This part holds the pan gearmotor of an outdoor solar tracker on its head. The datum is the pan axis at the gearbox's mounting face. The gearbox hangs below, 32 mm wide, from x = -14.5 to 31.5, with a 13 mm boss on the axis and M3 screws at x = -9 and 24, y = ±9. The head is 55.2 mm wide; its M5 pivots lie 22 mm below the datum, with a lock screw 14 mm toward -x on the +y side, for 10 degrees each way. On top, two limit switches pivot on M2 screws at (-30.6, ±15.15) and are set at (-30.6, ±5.65). A 2.5 mm stop pin stands at (-21.5, 0); a 4 mm striker, which turns with the load on a 20 mm radius, meets it if a switch fails. A circuit board hangs from M2 screws at (-24, ±13). Switch wires pass through a 6 mm grommet for 3 mm sheet. Loads are 2.7 N m overturning and 5 N m of twist in a jam. 3,000 a year.

One bent sheet gives the gearbox a flat seat and the head two legs. I choose 3 mm DC01: it fits the grommet and gives the M2 screws 3 mm of thread, so only the two that set the switches need nuts. Laser and two bends suit 3,000 a year, with powder coat for the weather.

The legs are 56 mm apart inside, 0.4 mm clear of the head on each side, and 42 mm long. Both have a 5.5 mm pivot hole. The +y leg also has a slot on a 14 mm radius, whose ends stop the rocking just past 10 degrees.

The plate's rounded nose reaches 36.5 mm and covers the gearbox. Its 48 mm wide tail reaches 44.5 mm back, under the switches. Their setting holes are 3.2 mm for M2 screws, so each switch can swing before it is locked. The stop pin's hole is 2.48 mm for a press fit, as a jam pushes on the pin at a lever of 18.3 mm, with 5/0.0183 = 273 N. A laser can't hold that fit, so it cuts the hole to 2.3 mm and a reamer opens it to 2.48 mm. This hole and the M2 threads are masked from the powder.

The model, in FreeCAD:

```python
"""Pan bracket. The origin is on the pan axis, at the plate's underside."""

import math

import FreeCAD as App
import Part
from FreeCAD import Vector

PIVOT_Z = 220
LOCK_R = 14  # from the pivot to the lock screw, on the head's +y side
LEVEL = 10  # each way
M5_CLEAR = 5.5
SHEET = 3
BEND_R = 2
PAN_Z = 242  # mounting face of the pan gearbox; like PIVOT_Z, it counts from the foot of the tracker's post
PAN_INSIDE = 56  # between the legs
LEG_W = 50
LEG_L = 42
SPARE_HOLE = 5
SPARE_X = 13.5
SPARE_DROP = 10  # under the pivot
PAN_NOSE = 36.5
PAN_TAIL = 44.5
PAN_TAIL_W = 48
WIRE_HOLE = 6
WIRE_HOLES = [(-39, side * 18.5) for side in (-1, 1)]
M3_CLEAR = 3.4
M2_CLEAR = 2.2
STOP_R = 21.5  # pin between the tips of the pan levers, which the striker meets if a switch fails
STOP_D = 2.5
STOP_SEAT = STOP_D - 0.02
LID_BOSS = 13  # pilot in the bracket
LID_BOSS_HOLE = LID_BOSS + 0.4
MOUNT_HOLES = [(x, y) for x in (-9, 24) for y in (-9, 9)]  # M3 on 33 x 18
SWITCH_T = 6.4
SWITCH_PITCH = 9.5
SWITCH_HOLES = [(side * SWITCH_PITCH / 2, 0) for side in (-1, 1)]
PAN_SWITCH = (-30.6, 10.4)
SETTING_HOLE = 3.2  # a pan switch swings about its outer screw, 1.1 each way at the lever's tip
BOARD_HOLES = [(side * 13, -0.5) for side in (-1, 1)]
SPACER = (M2_CLEAR, 4, 4)
PAN_BOARD_X = -24.5


def frame(origin, x_dir, z_dir):
    x, z = Vector(*x_dir), Vector(*z_dir)
    return App.Placement(Vector(*origin), App.Rotation(x, z.cross(x), z, "ZXY"))


def spots(places, points):
    """Points of a part as they lie in the plane of its bracket, for each place of that part."""
    found = [place.multVec(Vector(x, y, 0)) for place in places for x, y in points]
    return [(v.x, v.y) for v in found]


PAN_SWITCHES = [frame((PAN_SWITCH[0], s * PAN_SWITCH[1], SHEET + SWITCH_T * (s < 0)), (0, -s, 0), (0, 0, s)) for s in (-1, 1)]
PAN_BOARD = frame((PAN_BOARD_X, 0, -SPACER[2]), (0, -1, 0), (0, 0, -1))
PAN_PIVOTS, PAN_SETTINGS = spots(PAN_SWITCHES, SWITCH_HOLES[:1]), spots(PAN_SWITCHES, SWITCH_HOLES[1:])
PAN_M2 = PAN_PIVOTS + spots([PAN_BOARD], BOARD_HOLES)
PAN_FLAT = PAN_INSIDE / 2 - BEND_R  # where the pan plate's bends begin


def plate_holes(points, diameter):
    return [Part.makeCylinder(diameter / 2, SHEET + 2, Vector(x, y, -1)) for x, y in points]


def bend(side):
    """A quarter bend between the pan plate and a leg."""
    def point(radius, angle):
        a = math.radians(angle)
        return Vector(-LEG_W / 2, side * (PAN_FLAT + radius * math.cos(a)), -BEND_R + radius * math.sin(a))

    outer = BEND_R + SHEET
    section = Part.Wire([
        Part.Arc(point(outer, 0), point(outer, 45), point(outer, 90)).toShape(),
        Part.LineSegment(point(outer, 90), point(BEND_R, 90)).toShape(),
        Part.Arc(point(BEND_R, 90), point(BEND_R, 45), point(BEND_R, 0)).toShape(),
        Part.LineSegment(point(BEND_R, 0), point(outer, 0)).toShape(),
    ])
    return Part.Face(section).extrude(Vector(LEG_W, 0, 0))


def gearbox_holes():
    return plate_holes([(0, 0)], LID_BOSS_HOLE) + plate_holes(MOUNT_HOLES, M3_CLEAR)


def pan_plate():
    nose = Part.Arc(Vector(LEG_W / 2, -PAN_FLAT, 0), Vector(PAN_NOSE, 0, 0), Vector(LEG_W / 2, PAN_FLAT, 0)).toShape()
    rest = Part.makePolygon([Vector(x, y, 0) for x, y in (
        (LEG_W / 2, PAN_FLAT), (-LEG_W / 2, PAN_FLAT), (-LEG_W / 2, PAN_TAIL_W / 2), (-PAN_TAIL, PAN_TAIL_W / 2),
        (-PAN_TAIL, -PAN_TAIL_W / 2), (-LEG_W / 2, -PAN_TAIL_W / 2), (-LEG_W / 2, -PAN_FLAT), (LEG_W / 2, -PAN_FLAT))])
    plate = Part.Face(Part.Wire([nose] + rest.Edges)).extrude(Vector(0, 0, SHEET))

    def corners(x):
        return [e for e in plate.Edges
                if abs(e.CenterOfMass.x - x) < 0.01 and abs(abs(e.CenterOfMass.y) - PAN_TAIL_W / 2) < 0.01
                and abs(e.CenterOfMass.z - SHEET / 2) < 0.01]

    plate = plate.makeFillet(2, corners(-PAN_TAIL))
    plate = plate.makeFillet(1.5, corners(-LEG_W / 2))
    return plate.cut(gearbox_holes() + plate_holes(WIRE_HOLES, WIRE_HOLE) + plate_holes(PAN_SETTINGS, SETTING_HOLE))


def lock_slot(pivot, y):
    def point(radius, angle):
        a = math.radians(angle)
        return Vector(radius * math.cos(a), y, pivot + radius * math.sin(a))

    def tip(angle, outward):
        a = math.radians(outward)
        return point(LOCK_R, angle) + Vector(math.cos(a), 0, math.sin(a)) * (M5_CLEAR / 2)

    inner, outer = LOCK_R - M5_CLEAR / 2, LOCK_R + M5_CLEAR / 2
    start, end = 180 - LEVEL, 180 + LEVEL
    outline = Part.Wire([
        Part.Arc(point(outer, start), point(outer, 180), point(outer, end)).toShape(),
        Part.Arc(point(outer, end), tip(end, end + 90), point(inner, end)).toShape(),
        Part.Arc(point(inner, end), point(inner, 180), point(inner, start)).toShape(),
        Part.Arc(point(inner, start), tip(start, start - 90), point(outer, start)).toShape(),
    ])
    return Part.Face(outline).extrude(Vector(0, SHEET + 2, 0))


def pan_leg(side):
    """Heights count from the pan plate's underside. The far leg, side 1, has the slot of the lock screw."""
    pivot = PIVOT_Z - PAN_Z
    y = side * (PAN_INSIDE + SHEET) / 2 - SHEET / 2
    leg = Part.makeBox(LEG_W, SHEET, LEG_L - BEND_R, Vector(-LEG_W / 2, y, -LEG_L))
    leg = leg.makeFillet(1, [e for e in leg.Edges
                             if abs(e.CenterOfMass.z + LEG_L) < 0.01 and abs(abs(e.CenterOfMass.x) - LEG_W / 2) < 0.01])

    def hole(x, z, diameter):
        return Part.makeCylinder(diameter / 2, SHEET + 2, Vector(x, y - 1, z), Vector(0, 1, 0))

    holes = [hole(0, pivot, M5_CLEAR)]
    if side > 0:
        holes.append(lock_slot(pivot, y - 1))
    else:
        holes += [hole(x, pivot - SPARE_DROP, SPARE_HOLE) for x in (-SPARE_X, SPARE_X)]
    return leg.cut(holes)


bracket = pan_plate().multiFuse([make(side) for side in (-1, 1) for make in (bend, pan_leg)]).removeSplitter()
bracket = bracket.cut(plate_holes(PAN_M2, 2)  # M2
                      + plate_holes([(-STOP_R, 0)], STOP_SEAT))

result = bracket
Part.show(result)
```
